At the bow of an ROV, a camera and a lamp hang below the deck on its left side. Design their carrier. x is to the right from the centreline, y aft from mid-length, z up from the ground.

- Deck: underside at z 226, M4 threads at x -63, y -150 and -112.
- Camera clamp: its flat side is at x -45.5, with M4 threads at y -146, z 101 and 113. A matching carrier stands at its other side.
- Lamp: outboard at x -87. It turns about a 9.7 mm plastic spigot at y -198, z 80, clamped through a 20 mm rubber washer. A 6 mm pin, 16 mm aft of the spigot, turns with the lamp and must stop it at 30° up and down.

Camera and lamp put about 0.7 kg on this side; allow 5 g for knocks, or 34 N in any direction. Salt water. The yearly quantity is 25.

One sheet with one bend reaches all three neighbours, so I laser-cut and bend it from 3 mm 5052, which bends well and stands up to the sea.

The web lies against the camera clamp at x -45.5. At the top a 27 mm flange turns outward under the deck, where a key reaches its two screws from below. The web is 58 mm wide there. A sideways 34 N at lamp height bends it with 34 · 146 = 5,000 N·mm, or 57 MPa on 58 x 3 mm, even without help from the clamp that ties it to the opposite carrier.

Lower down an arm, 48 mm high with rounded corners, runs forward to the lamp. It has a 10 mm hole for the spigot and a curved slot, 6.6 mm wide, for the pin. The slot's ends stop the lamp at 30° either way, so aiming needs no extra stop.

The model, in CadQuery:

```python
"""Left hanger. x = 0 is the web's inner face, which stands at x -45.5 on the vehicle; y and z are the vehicle's own."""

import math
import cadquery as cq

CLEAR = {2: 2.4, 2.5: 2.9, 3: 3.4, 4: 4.5, 5: 5.5, 6: 6.6}
SHEET, BEND_R = 3, 3
ROD_Y = -112
DECK_Z = 226
CAMERA_Z = 76
CAMERA_WAIST = 72
CAMERA_CLAMP = dict(bore=CAMERA_WAIST, t=20, half=45.5, top=44, band=4.5, ear=18, screw=3, screw_x=41.2, thread=13, flat=1)
CAMERA_CLAMP_Y = -146
CAMERA_CLAMP_SCREWS_Z = (25, 37)
LAMP_Z = 80
LAMP_AIM = 30
LAMP_PIVOT_Y = -198
PIVOT_D = 10
STOP_R = 16
STOP_D = 6
STOP_PLAY = 0.3
HANGER_X = CAMERA_CLAMP["half"]
HANGER_Y, HANGER_FLANGE, HANGER_SCREW_X, HANGER_SCREWS_Y = (-160, -102), 27, 63, (-150, ROD_Y)
HANGER_ARM_H, HANGER_END_R = 48, 15


def angle_section(plane, foot, height):
    """A bent sheet: its outer corner at the origin, one leg along -x and one down."""
    bend = BEND_R + SHEET
    return (
        plane.moveTo(0, -height)
        .lineTo(0, -bend)
        .tangentArcPoint((-bend, 0), relative=False)
        .lineTo(-foot, 0)
        .lineTo(-foot, -SHEET)
        .lineTo(-bend, -SHEET)
        .tangentArcPoint((-SHEET, -bend), relative=False)
        .lineTo(-SHEET, -height)
        .close()
    )


HANGER_HOLES = [(CAMERA_CLAMP_Y, CAMERA_Z + z) for z in CAMERA_CLAMP_SCREWS_Z]


def hanger_web(top):
    """The upright of a hanger, in y and z, up to top."""
    (front, rear), y, r, half = HANGER_Y, LAMP_PIVOT_Y, HANGER_END_R, HANGER_ARM_H / 2
    corners = [
        (front, LAMP_Z + half, 18),
        (y - r, LAMP_Z + half, r),
        (y - r, LAMP_Z - half, r),
        (front + 20, LAMP_Z - half, 30),
        (rear, 150, 60),
    ]
    points = [(front, top)] + [(u, v) for u, v, _ in corners] + [(rear, top)]
    web = cq.Workplane("YZ").polyline(points).close().extrude(-SHEET)
    for u, v, radius in corners:
        web = web.edges(cq.selectors.NearestToPointSelector((-SHEET / 2, u, v))).fillet(radius)

    web = web.cut(cq.Workplane("YZ").pushPoints(HANGER_HOLES).circle(CLEAR[4] / 2).extrude(-SHEET))
    web = web.cut(cq.Workplane("YZ").center(y, LAMP_Z).circle(PIVOT_D / 2).extrude(-SHEET))

    # curved slot for the stop, about the pivot
    swing = math.radians(LAMP_AIM) - STOP_PLAY / STOP_R
    inner = STOP_R - STOP_D / 2 - STOP_PLAY
    outer = STOP_R + STOP_D / 2 + STOP_PLAY
    c, s = math.cos(swing), math.sin(swing)
    track = (
        cq.Workplane("YZ", origin=(0, y, LAMP_Z))
        .moveTo(outer * c, -outer * s)
        .threePointArc((outer, 0), (outer * c, outer * s))
        .tangentArcPoint((inner * c, inner * s), relative=False)
        .threePointArc((inner, 0), (inner * c, -inner * s))
        .tangentArcPoint((outer * c, -outer * s), relative=False)
        .close()
        .extrude(-SHEET)
    )
    return web.cut(track)


bend = BEND_R + SHEET
flange = angle_section(
    cq.Workplane("XZ", origin=(0, HANGER_Y[1], DECK_Z)), HANGER_FLANGE, bend + 1
).extrude(HANGER_Y[1] - HANGER_Y[0])

plate = (
    hanger_web(DECK_Z - bend - 1)
    .union(flange)
    .faces(">Z")
    .workplane(origin=(0, 0, DECK_Z))
    .pushPoints([(HANGER_X - HANGER_SCREW_X, y) for y in HANGER_SCREWS_Y])
    .hole(CLEAR[4])
)

result = plate
```
